A folding arm holds a tablet over a bed, and this part ends one of its tubes in a friction joint. Datum is the joint's axis, in the middle plane of a 1 mm friction washer, 32 mm in diameter. The tube is 18 mm outside; its axis lies in that plane and its end 28 mm from the joint's axis. The next link's disc, 34 mm across, turns on the washer's other side through up to 234°. An M6 bolt presses the joint together with up to 1.5 kN, and this part must keep either its nut, 10 mm across flats, or its 10 mm round head below the surface. Where it holds the nut, the bolt's end reaches 14.3 mm from the washer's middle plane, and must not stand out either. Tablet and outer arm bend the tube's seat with about 7 N m, in the plane in which the arm folds or, when the bed's backrest tilts the arm onto its side, across it. 600 a year, touched and wiped daily.

Disc, neck and tube seat make one awkward shape, which would be slow to machine. I mould it in glass-filled nylon, with one slide for the tube's seat.

The disc is 34 mm across and 14.5 mm thick. Solid, it would sink and warp, so its washer side is cored out between 2 mm ribs, with 3 mm walls. A hexagonal pocket, 10.3 mm across flats and 10.5 mm deep, takes nut or screw head alike, so the same moulding serves at both places. 4 mm remain under it for the clamping force. The bolt's end sets the disc's thickness: with 13 mm the face would lie only 13.5 mm from the washer's middle plane, and at the nut the bolt's end would stand 0.8 mm out of it, where hands and cloths pass. With 14.5 mm the face lies at 15 mm, so the bolt's end is 0.7 mm deep and the bolt needn't be shortened.

The sleeve is 25 mm outside and holds 28 mm of tube in glue, with 0.1 mm of room and half a degree of draft. The neck is cut back to a 25 mm radius on the other link's side, so that link's disc turns freely. About 500 mm³ of section modulus is left there in the plane in which the arm folds, so 7 N m makes 14 MPa. Across that plane the half-round neck is weaker: about 280 mm³, so 7 N m makes 25 MPa. Damp, this nylon breaks at about 100 MPa, so the neck holds both ways.

CAD program (build123d, mm):

```python
"""Small knuckle."""

import math
from build123d import *

RIGHT, LEFT = -1, 1
SIDES = (RIGHT, LEFT)
LEAD_IN = 0.5
M6_HOLE = 6.6
SMALL_R = 17
KNUCKLE_T = 14.5  # the disc's face lies 0.7 beyond the bolt's end
FRICTION_T = 1
KNUCKLE_POCKET = 10.5
KNUCKLE_WALL, KNUCKLE_HUB, KNUCKLE_RIB, DRAFT, BORE_DRAFT = 3, 8.5, 2, 1, 0.5
WASHER_D = 18
WASHER_SEAT = 5.5
NECK = 8
SMALL_SLEEVE = (25, 56, 28)
THIN_D = 18
GLUE_GAP = 0.1


def rounded(corners, grow=0):
    """A polygon with a radius at each corner that names one."""
    with BuildSketch() as outline:
        Polygon(*[corner[:2] for corner in corners], align=None)
        for corner in corners:
            if len(corner) > 2:
                fillet(outline.vertices().sort_by_distance(corner[:2])[0], corner[2])
        if grow:
            offset(amount=grow)
    return outline.sketch


KNUCKLE_GRIP = FRICTION_T / 2 + KNUCKLE_T - KNUCKLE_POCKET


def knuckle_disc(radius, face):
    with BuildPart() as disc:
        with BuildSketch(Plane((0, 0, face * FRICTION_T / 2), z_dir=(0, 0, face))):
            Circle(radius)
        extrude(amount=KNUCKLE_T, taper=DRAFT)
        fillet(disc.edges().group_by(Axis.Z)[-1 if face > 0 else 0], 4)
    return disc.part


def knuckle_room(radius, face, washer=False):
    """What a knuckle leaves free: the other disc, the friction washer, the screw, and a pocket for its nut, head or washer."""
    with BuildPart() as room:
        with BuildSketch(Plane((0, 0, face * (WASHER_SEAT if washer else KNUCKLE_GRIP)), x_dir=(1, 0, 0), z_dir=(0, 0, face))):
            Circle(WASHER_D / 2 + 0.5) if washer else RegularPolygon(5.15, 6, major_radius=False)
        extrude(amount=20, taper=-DRAFT)
        Cylinder(M6_HOLE / 2, 40)
        with BuildSketch(Plane((0, 0, face * FRICTION_T / 2), z_dir=(0, 0, -face))):
            Circle(radius + NECK)
        extrude(amount=25, taper=-DRAFT)
    return room.part


def knuckle_pockets(radius, sleeve):
    """What is cored out from the washer's side: six pockets between ribs, and a ribbed trough under the neck."""
    deep = KNUCKLE_T - KNUCKLE_WALL
    with BuildPart() as pockets:
        with BuildSketch(Plane.XZ):
            with Locations((KNUCKLE_HUB, FRICTION_T / 2)):
                Trapezoid(radius - KNUCKLE_WALL - KNUCKLE_HUB, deep, 90 - DRAFT, align=Align.MIN)
        revolve(axis=Axis.Z)
        for angle in (30, 90, 150):
            with BuildSketch(Plane.YZ.rotated((0, 0, angle))):
                with Locations((0, FRICTION_T / 2 + deep / 2)):
                    Trapezoid(KNUCKLE_RIB, deep + 1, 90 - DRAFT, rotation=180)
            extrude(amount=radius, both=True, mode=Mode.SUBTRACT)
        fillet(pockets.edges().filter_by_position(Axis.Z, FRICTION_T, KNUCKLE_T), KNUCKLE_WALL / 2)
        with BuildSketch():
            Polygon((radius, 0), (radius + NECK - 1.2, 0), (radius + NECK - 1.6, sleeve[0] / 2 - KNUCKLE_WALL), (radius + 0.4, sleeve[0] / 2 - KNUCKLE_WALL), align=None)
        revolve(axis=Axis.X, revolution_arc=180)
        with BuildSketch(Plane.YZ.offset(radius)):
            with Locations(*[(side * sleeve[0] / 8, sleeve[0] / 4 - 1) for side in SIDES]):
                Trapezoid(KNUCKLE_WALL + 0.5, sleeve[0] / 2, 90 - DRAFT, rotation=180)
        extrude(amount=NECK, mode=Mode.SUBTRACT)
    return pockets.part


def knuckle_bore(radius, sleeve, tube):
    """The tube's seat, and the hollow behind it."""
    (_, reach, depth), slope, floor = sleeve, math.tan(math.radians(BORE_DRAFT)), radius + NECK + 2
    seat, inner = (tube + GLUE_GAP) / 2, tube / 2 - 0.6
    with BuildPart() as bore:
        with BuildSketch():
            Polygon((floor, 0), (reach, 0), (reach, seat + depth * slope + LEAD_IN), (reach - LEAD_IN, seat + depth * slope), (reach - depth, seat), (reach - depth, inner),
                    (floor, inner - (reach - depth - floor) * slope), align=None)
        revolve(axis=Axis.X)
    return bore.part


radius = SMALL_R
sleeve = SMALL_SLEEVE
tube = THIN_D

diameter, reach, _ = sleeve
with BuildPart() as piece:
    with BuildSketch():
        add(rounded([(radius - 6, 0), (reach, 0), (reach, diameter / 2 - 0.4, 1), (radius - 4, diameter / 2 + 0.3)]))
    revolve(axis=Axis.X)
    add(knuckle_disc(radius, 1))
    for hollow_part in (knuckle_room(radius, 1), knuckle_pockets(radius, sleeve), knuckle_bore(radius, sleeve, tube)):
        add(hollow_part, mode=Mode.SUBTRACT)

result = piece.part
```
